- Fixed nut of a bench vise's lead screw.
- Datum: x rearward from the rear face of a sill in the vise's body, z up from the seat behind that sill.
- Sill: 12 mm high, takes the forward push. Ahead of it the floor is at z 12.
- Seat: in a groove 40 mm wide with 10 mm corner radii, open to the rear. An M10 hole is tapped at x 80.
- Screw: Tr18 x 4, axis at z 36.5, pulling forward with 34 kN. At the widest opening its full thread ends at the sill. Shut, it runs on 172 mm behind the sill, and a cross pin on it comes to x -51.
- Moving slide around the nut: hollow 36 mm wide, with a round roof of 18 mm radius centred at z 39.
- Greased; some chips from below.
- One per vise, 5,000 a year.

Since the screw's full thread ends at the sill when the vise is wide open, the nut's thread has to lie ahead of it. A barrel reaches 42 mm forward over the floor, with 40 mm of thread at its front. About nine working turns carry 34 kN at some 38 MPa, which greased ductile iron takes at hand speed, so no bronze is needed. Behind the thread the bore opens to 19 mm to let the screw run free.

The foot butts against the sill over about 335 mm², or 100 MPa. The pull acts some 30 mm above that face and tips the nut: 34 kN × 30 mm / 80 mm puts about 13 kN on the bolt in the tail, well within an M10.

The part is 30 mm wide, 3 mm clear of the slide on each side. Bevels of 5 mm on the foot clear the groove's corners. It is sand cast on its side, and the milled foot is the datum for the bore.

The model, in CadQuery:

```python
"""Main nut."""

from math import radians, tan
import cadquery as cq

DRAFT = 1.2  # of the sand castings, from their parting
STOCK = 3  # on a casting's machined faces, at the parting
PLAY = 0.3  # by which the thread's cutter overruns into the bore
OPENING = 110
FIXED_FACE = -73
SILL_X = -34
SEAT_Z = 29
FRONT = -58
RECESS_L = 3.5
AXIS_Z = 65.5
SCREW_D, LEAD, THREAD_DEPTH, GROOVE_TIP, FLANK = 18, 4, 2.25, 1.4, 15  # ISO 2904 Tr18 x 4, 7H/7e, right hand
NUT_BORE = SCREW_D - LEAD
NUT_ROOT_D = SCREW_D + 0.5
RELIEF_AT = 50
RELIEF_L = 8
NUT_X, NUT_L, BARREL_L, BARREL_BORE = -76, 40, 78, 19  # its thread reaches out over the sill, toward the jaw
NUT_W, NUT_BEVEL, STEP_H, TAIL_END, TAIL_H, GUSSET_H, GUSSET_L, GUSSET_R = 30, 5, 13, 61, 18.5, 26, 30, 10
BOLT_X = 46
BOLT_HOLE = 10.5
BOLT_SEAT_D = 22
BOLT_SEAT_H = 16.5
NUT_H, STEP_AT = AXIS_Z - SEAT_Z, SILL_X - NUT_X
THRUST_T = 2.75
BEARING_T = 1.5
HEAD_GAP = THRUST_T + BEARING_T - RECESS_L
MOVING_FACE = FIXED_FACE - OPENING
SCREW_X = MOVING_FACE + FRONT - HEAD_GAP  # the head's thrust face
SCREW_GROOVE_AT = RELIEF_AT + RELIEF_L - LEAD
NUT_GROOVE_AT = (SCREW_X + SCREW_GROOVE_AT + LEAD / 2 - NUT_X) % LEAD - LEAD
FAR = 400  # beyond any piece
POINT = 1 / tan(radians(118 / 2))  # length of a drill's point over its radius


def thread_groove(root_d, outward, start, end):
    """The turns of a trapezoidal groove along z, cut from outside (outward = 1) or from a bore (-1)."""
    r, deep = root_d / 2, THREAD_DEPTH + PLAY
    tip, mouth = GROOVE_TIP / 2, GROOVE_TIP / 2 + deep * tan(radians(FLANK))
    turn = (
        cq.Workplane("XZ")
        .polyline([(r, -tip), (r + outward * deep, -mouth), (r + outward * deep, mouth), (r, tip)])
        .close()
        .sweep(cq.Workplane(obj=cq.Wire.makeHelix(LEAD, LEAD, r)), isFrenet=True)
    )
    return [turn.translate((0, 0, start + k * LEAD)) for k in range(int((end - start) / LEAD) + 2)]


def main_nut_casting():
    """The origin is on the thread's axis, in the front face."""
    tail, low, step, chin = TAIL_END - NUT_X, -NUT_H - STOCK, STEP_AT - STOCK, STEP_H + 2 * STOCK - NUT_H
    points = [
        (step, low), (FAR, low), (FAR, TAIL_H - NUT_H), (BARREL_L + GUSSET_L, TAIL_H - NUT_H), (BARREL_L, GUSSET_H - NUT_H),
        (BARREL_L, NUT_W), (-STOCK, NUT_W), (-STOCK, -NUT_W / 2), (step, chin),
    ]
    side = cq.Wire.makePolygon([cq.Vector(x, 0, z) for x, z in points], close=True)
    for x, z, radius in ((BARREL_L, GUSSET_H - NUT_H, GUSSET_R), (step, chin, STOCK)):
        corner = cq.Workplane(obj=side).vertices(cq.selectors.NearestToPointSelector((x, 0, z)))
        side = side.fillet2D(radius, corner.vals())

    # drafted both ways from the parting
    drafted = side.offset2D(-NUT_W / 2 * tan(radians(DRAFT)), "intersection")[0]
    halves = [
        cq.Solid.makeLoft([side, drafted.translate(cq.Vector(0, y, 0))])
        for y in (-NUT_W / 2, NUT_W / 2)
    ]
    section = (
        cq.Workplane("YZ")
        .center(0, -NUT_H)
        .slot2D(2 * NUT_H + NUT_W, NUT_W, 90)
        .extrude(FAR, both=True)
    )
    plan = cq.Workplane("XY").slot2D(2 * tail, NUT_W).extrude(FAR, both=True)
    return cq.Workplane(obj=halves[0]).union(cq.Workplane(obj=halves[1])).intersect(section).intersect(plan)


foot = NUT_W / 2 - NUT_BEVEL
bevels = (
    cq.Workplane("YZ")
    .polyline([(-foot, -NUT_H), (foot, -NUT_H), (foot + 2 * NUT_H, NUT_H), (-foot - 2 * NUT_H, NUT_H)])
    .close()
    .extrude(FAR)
)
below_step = cq.Workplane("XY", origin=(0, -FAR, -FAR)).box(
    STEP_AT, 2 * FAR, FAR + STEP_H - NUT_H, centered=False
)
bolt_seat = cq.Workplane("XY", origin=(BOLT_X - NUT_X, 0, BOLT_SEAT_H - NUT_H))

# lead-in, core hole, and clearance behind the thread
core, clear = NUT_BORE / 2, BARREL_BORE / 2
bore = (
    cq.Workplane("XY")
    .polyline([
        (0, 0), (FAR, 0), (FAR, clear), (NUT_L + (clear - core) * POINT, clear),
        (NUT_L, core), (clear - core, core), (0, clear),
    ])
    .close()
    .revolve(360, (0, 0, 0), (1, 0, 0))
)

nut = (
    main_nut_casting()
    .intersect(bevels)
    .cut(below_step)
    .cut(bolt_seat.circle(BOLT_SEAT_D / 2).extrude(NUT_H))
    .cut(bolt_seat.circle(BOLT_HOLE / 2).extrude(-NUT_H))
    .cut(bore)
)
for turn in thread_groove(NUT_ROOT_D, -1, NUT_GROOVE_AT, NUT_L):
    nut = nut.cut(turn.rotate((0, 0, 0), (0, 1, 0), 90), clean=False)

result = nut
```
